- Two plug-in power converters stand in a drone's tray. Design the seat that carries one of them, two bus bars and the socket it plugs into.
- Datum: the seat's centre on the tray floor, x across, z up.
- Converter: 12 kg, 288 × 153 mm, underside at z = 32. It rests on two foam pads, 20 × 50 mm, squeezed to 4 mm, at x = ±129.
- Bars: up to 60 mm wide and 8 thick, centred on x = ±42, undersides at z = 10. They carry 75 V and may reach 90 °C.
- Under each bar's centre hangs a terminal cap, 24 mm across and 8 high.
- Socket ears rest at z = 18, x = ±80; each takes a 4.2 × 13 tapping screw through 4 mm.
- Four such screws come up through the 2 mm floor at (±130, ±16).
- The tray is 292 mm wide inside, and water can get in.
- Landing: 3 g. 120 a year.

The seat must insulate the bars and hold three heights at once, so I make it one PA12 print: the plastic is the insulator, and the heights can't drift apart in assembly.

A 3 mm base, 280 × 50 mm, joins everything. End blocks of 22 × 50 mm rise to 28 mm, which leaves 4 for the squeezed foam. At 3 g the converter presses with 353 N, or 0.16 MPa over both blocks. Posts of 14 × 16 mm carry the socket's ears at 18 mm.

Each bar lies on two ribs, 8 mm wide and 10 high, at y = ±17. Water on the base runs out between them instead of standing there. The terminal cap reaches down to 2 mm above the floor and would hit the base by 1 mm, so a 25 mm hole lets it through. The tray's floor closes that hole from below, so by itself it would be a cup 3 mm deep, with water standing under the live bar, 1 mm up the cap. A groove in the seat's underside, 6 mm wide and 2 deep, therefore runs through the middle of each hole and out at both long edges, and drains it along the floor.

Screws cut their own threads in 3.3 mm holes, 12 mm deep in the posts and 14 from below, so no inserts are needed.

CAD program (build123d, mm):

```python
"""Converter seat."""

from build123d import *

TRAY_T = 2
TRAY_Z = 490
PACK_Z = 524
SOCKET_EAR = 80
SEAT_T, SEAT_SCREWS = 3, [(x, y) for x in (-130, 130) for y in (-16, 16)]
PAD_SIZE, PAD_FIT, PAD_X = (20, 50, 6), 4, 129  # the converter stands on foam 6 thick, squeezed by a third to PAD_FIT
BAR_W = 60
BAR_T = 8
BAR_X = 42
BAR_Z = 502
TERMINAL_CAP = (24, 8)
DRAIN = (6, 2)  # groove in the underside: width, depth
UP, DOWN = (Align.CENTER, Align.CENTER, Align.MIN), (Align.CENTER, Align.CENTER, Align.MAX)
Z = Vector(0, 0, 1)
CUT = Mode.SUBTRACT
BOTH = (-1, 1)


def on(point, normal, along=None):
    """A place on a face: its z points out of the face."""
    return Location(Plane(origin=point, z_dir=normal, x_dir=along))


def drilled(d, depth):
    Cylinder(d / 2, depth, align=DOWN, mode=CUT)


def oblong(length, width, radius):
    with BuildSketch() as sketch:
        if length == width == 2 * radius:
            Circle(radius)
        else:
            RectangleRounded(length, width, radius)
    return sketch.sketch


FLOOR_Z = TRAY_Z + TRAY_T

bed = BAR_Z - FLOOR_Z
with BuildPart() as seat:
    extrude(oblong(2 * PAD_X + 22, PAD_SIZE[1], 3), SEAT_T)
    for side in BOTH:
        with Locations((side * PAD_X, 0)):
            Box(22, PAD_SIZE[1], PACK_Z - PAD_FIT - FLOOR_Z, align=UP)
        with Locations((side * BAR_X, -17), (side * BAR_X, 17)):  # the bars lie on ribs, and water runs out between them
            Box(BAR_W - 4, 8, bed, align=UP)
        with Locations((side * BAR_X, 0, SEAT_T)):  # room for the terminal's cap
            drilled(TERMINAL_CAP[0] + 1, SEAT_T)
        with Locations((side * BAR_X, 0)):  # the tray's floor closes that hole, so a groove drains it at both long edges
            Box(DRAIN[0], PAD_SIZE[1], DRAIN[1], align=UP, mode=CUT)
        with Locations((side * SOCKET_EAR, 0)):
            Box(14, 16, bed + BAR_T, align=UP)
        with Locations((side * SOCKET_EAR, 0, bed + BAR_T)):
            drilled(3.3, 12)
    with Locations(*[on((x, y, 0), -Z) for x, y in SEAT_SCREWS]):
        drilled(3.3, 14)

result = seat.part
```
